Please design the push button that frees the lens on a camera lens adapter. Take all radii in mm from the optical axis; the button moves along one of them.

It slides in a 3.0 mm hole (±0.0125) through the barrel wall. The hole opens inside on a flat at radius 28.6 and outside at about radius 31.5, next to a grip band of radius 32. Inside, it pushes a latch arm, 4 mm thick, whose face rests at radius 27.9 and is sprung outward with 1.5 N. The arm travels 2.5 mm inward and tilts by 6.7° on the way. The spring must not push the button out of the barrel, and the button is fitted from inside before the arm.

A finger works it, normally with about 3 N, at worst 50 N. It gets sweat and dust, at −10 to 50 °C. Make 1,500 a year.

A small round part for sweaty fingers suits free-cutting 303 stainless, turned from bar: dome, shank and collar in one chucking, then the inner end.

- **Shank:** 2.95 mm, which leaves 0.05 mm in the hole. The clearance comes off the shank, so the hole keeps a standard reamer size.
- **Collar:** 3.8 mm across. It is too big for the hole, so it retains the button and sets its rest position on the flat. From flat to arm is 28.6 − 27.9 = 0.7 mm, which is the collar's full height.
- **Crown:** the inner face is domed by 0.2 mm. The arm tilts under it, and a flat face would bear on its edge.
- **Length:** 6.5 mm, which puts the head at radius 34.4. After 2.5 mm of travel it is at 31.9, still 0.4 mm outside the hole's mouth but just below the grip band, so the last of the stroke needs a fingertip.
- **Head:** domed by 0.4 mm for the finger.

The model, in CadQuery:

```python
"""Release button. z = 0 is the crown of its collar, which bears on the latch arm."""

import math

import cadquery as cq

GUIDE_D = 3
BUTTON_TOP = 34.4
DOME_H = 0.4
BUTTON_D = GUIDE_D - 0.05
COLLAR_D, CROWN_H = 3.8, 0.2
WELL_WALL = 28.6
ARM_OUT = 27.9

shoulder, top = WELL_WALL - ARM_OUT, BUTTON_TOP - ARM_OUT


def arc_middle(diameter, height):
    """Radial position and depth below the apex, halfway from a cap's apex to its rim."""
    r = diameter / 2
    radius = (r**2 + height**2) / (2 * height)
    angle = math.asin(r / radius) / 2
    return radius * math.sin(angle), radius * (1 - math.cos(angle))


crown_x, crown_z = arc_middle(COLLAR_D, CROWN_H)
dome_x, dome_z = arc_middle(BUTTON_D, DOME_H)

result = (
    cq.Workplane("XZ")
    .moveTo(0, 0)
    .threePointArc((crown_x, crown_z), (COLLAR_D / 2, CROWN_H))
    .lineTo(COLLAR_D / 2, shoulder)
    .lineTo(BUTTON_D / 2, shoulder)
    .lineTo(BUTTON_D / 2, top - DOME_H)
    .threePointArc((dome_x, top - dome_z), (0, top))
    .close()
    .revolve(360, (0, 0, 0), (0, 1, 0))
)
```
